In a telescopic mast one stage rolls inside the next. This part carries one guide roller.

- It is fixed to a weldable steel block, 20 mm thick, which has a 30.3 mm hole right through. The hole goes on through the web behind it.
- The facing web, which the roller runs beside, stands 35 mm from the block.
- The roller is bought: bore 40 mm, tyre 129 x 22 mm, hub 18 mm wide, both flush on the block's side. It must keep 5 mm off the facing web.
- A bronze pad, threaded M24 x 1.5 and 15 mm long, rubs on that web with 0.3 mm of play. It must move 2.5 mm each way, by an 8 mm hexagon key from behind the block, with the mast together.
- Radial load on the tyre: 16 kN.
- 400 a year.

The stud is welded in, so it is S355, turned in one piece. A 30 mm spigot, 8 mm long, centres it in the block while it is welded.

The gap sets the lengths. From 35 mm, the 22 mm tyre and its 5 mm of clearance leave 8 mm, and that is the 48 mm body under the roller's shoulder. At the block the load bends it with 16 kN × 19 mm / 10,857 mm³ = 28 MPa.

The journal is ground to 40.03 mm for a press fit in the roller. A groove just past the hub takes a snap ring, so the fit alone doesn't hold the roller. The tip ends 4 mm short of the facing web.

The bronze pad screws into the end, in 14 mm of thread, which leaves room to draw it in by 2.5 mm. An 11 mm hole runs the whole length of the stud, so the key reaches the pad from behind.

The part in OpenSCAD (millimetres):

```openscad
// Mid stud.

$fn = 96;

PITCH = 1.5;  // M24, a fine thread
TAP_DRILL = 22.5;  // M24
CLEAR = 11;  // M10
ROLLER_HUB = 18;
STUD_D = 40;
STUD_SPIGOT = 30;
STUD_NOSE = ROLLER_HUB + 5;
SNAP_RING = [43.1, 38.5, 1.5];
SNAP_GROOVE = 1.6;
THRUST_PAD = [24, 15];
THRUST_THREAD = 14;
MID_STUD = 8;
eps = 0.01;

// Revolves corners [diameter, z] about z.
module turned(profile) {
    rotate_extrude()
        polygon([for (c = profile) [c[0] / 2, c[1]]]);
}

// A blind hole with its drill point, down from z = 0.
module drilled(d, depth) {
    turned([[0, 1], [d, 1], [d, -depth], [0, -depth - 0.3 * d]]);
}

// A blind thread, and the tap drill's hole under it.
module tapped(m, depth) {
    translate([0, 0, -depth])
        cylinder(d = m, h = depth + eps);
    drilled(TAP_DRILL, depth + 3 * PITCH);
}

seat = MID_STUD;
to_grind = 0;

journal = STUD_D + 0.03 + to_grind;
groove = seat + ROLLER_HUB;
tip = seat + STUD_NOSE;

difference() {
    turned([
        [0, -8], [STUD_SPIGOT - 2, -8], [STUD_SPIGOT, -7], [STUD_SPIGOT, 0],
        [48, 0], [48, seat], [journal, seat], [journal, groove],
        [SNAP_RING[1], groove], [SNAP_RING[1], groove + SNAP_GROOVE],
        [journal, groove + SNAP_GROOVE], [journal, tip - 0.5],
        [STUD_D - 1, tip], [0, tip]
    ]);
    translate([0, 0, tip])
        tapped(THRUST_PAD[0], THRUST_THREAD);
    // for the pad's key
    translate([0, 0, -8 - eps])
        cylinder(d = CLEAR, h = tip + 8 + 2 * eps);
}
```
